A spring balancer hangs beside a robot's column and swings on one pivot pin. Your part holds the balancer's tube to that pin.

The tube is of S355, 324 mm outside with an 8 mm wall, and is bought as drawn, so its diameter and roundness vary a little. It runs on well past your part at both ends. Four M12 tie rods run along it, 183 mm from its axis: two on the pin's side and two opposite, each 33° off the line of the pin. Datum: the point where the pin's axis meets the tube's axis, at right angles.

The pin ends in a flange 140 mm across whose face lies 200 mm from the datum. A spigot 60 mm across and 8 long stands out from it toward the tube. Six M16 screws on a 108 mm circle come through the flange, two of them on the line square to the tube.

The springs pull along the tube's axis with 13 to 24 kN, changing with every stroke of the arm. Dusty hall. 400 a year.

The pull acts 200 mm from the pin's flange, so the joint carries 24 kN × 0.2 m = 4.8 kN m as well as the pull. Worked about the flange's edge, the hardest-loaded M16 sees some 15 kN, well below its preload.

Clamping alone would rely on friction against a tube of uncertain size. I weld the part on, and that rules out ductile iron: it is sand-cast in steel. The ring is 52 wide and 12 thick, bored to 324.2. It passes under the tie rods with 3 mm to spare, so it can't be made much thicker. Opposite the pad it is slit 8 mm wide, so that it springs over the tube, can be drawn tight, and is then welded round both edges and across the slit.

On the pin's side the ring grows into a round saddle about 150 mm across, which reaches far past the ring's edges along the tube. That gives the outer screws metal to bite in and spreads the moment. The pad is faced and recessed 9 deep for the 8 mm spigot. The threads are 24 deep, with nearly 10 mm left under the drill points.

The model, in CadQuery:

```python
"""Balancer band."""

import math
import cadquery as cq

STOCK = 3
PITCH, TAP_DRILL = 2, 14  # M16


def polar(r, angle, centre=(0, 0)):
    return centre[0] + r * math.cos(math.radians(angle)), centre[1] + r * math.sin(math.radians(angle))


def circle_of(pcd, count, start=0, centre=(0, 0)):
    return [polar(pcd / 2, start + 360 * k / count, centre) for k in range(count)]


def tapped_hole(d, depth):
    """Under a blind thread the drill goes two pitches deeper."""
    r, core, deep = d / 2, TAP_DRILL / 2, depth + 2 * PITCH
    point = math.tan(math.radians(20))
    return (
        cq.Workplane("XY")
        .polyline([(0, 0), (r, 0), (r, depth), (core, depth), (core, deep), (0, deep + core * point)])
        .close()
        .revolve()
    )


DRUM_D = 324
BAND_WIDTH = 52
BAND_R = 174
BAND_PAD = 200
PIVOT_SCREWS = circle_of(108, 6)
PIVOT_PILOT, BAND_BORE, BAND_SLIT, SADDLE_D = (60, 8), DRUM_D + 0.2, 8, 152


def band_casting():
    half = BAND_WIDTH / 2
    share = 2 / math.hypot(1, half)
    edge_r, edge_z = BAND_R - 1 + share, half * (1 - share)
    rim = (
        cq.Workplane("XZ")
        .polyline([
            (0, -half), (BAND_R - 3, -half), (edge_r, -edge_z), (BAND_R, 0),
            (edge_r, edge_z), (BAND_R - 3, half), (0, half),
        ])
        .close()
        .revolve()
    )
    saddle = (
        cq.Workplane("XY")
        .polyline([
            (0, -120), (SADDLE_D / 2, -120),
            (SADDLE_D / 2 - 4, -BAND_PAD - STOCK), (0, -BAND_PAD - STOCK),
        ])
        .close()
        .revolve()
    )
    return rim.union(saddle)


def make_balancer_band():
    bore = cq.Workplane("XY").circle(BAND_BORE / 2).extrude(SADDLE_D / 2, both=True)
    pad_face = cq.Workplane("XZ", origin=(0, -BAND_PAD, 0)).circle(80).extrude(5)

    pilot_r, pilot_depth = PIVOT_PILOT[0] / 2, PIVOT_PILOT[1] + 1
    pilot = (
        cq.Workplane("XY", origin=(0, -BAND_PAD, 0))
        .polyline([(0, 0), (pilot_r + 0.5, 0), (pilot_r, 0.5), (pilot_r, pilot_depth), (0, pilot_depth)])
        .close()
        .revolve()
    )

    band = band_casting().cut(bore).cut(pad_face).cut(pilot)

    screw = tapped_hole(16, 24)
    for x, z in PIVOT_SCREWS:
        band = band.cut(screw.translate((x, -BAND_PAD, z)))

    slit = cq.Workplane("XY").box(BAND_SLIT, BAND_R + 1, 2 * BAND_WIDTH, centered=(True, False, True))
    return band.cut(slit)


result = make_balancer_band()
```
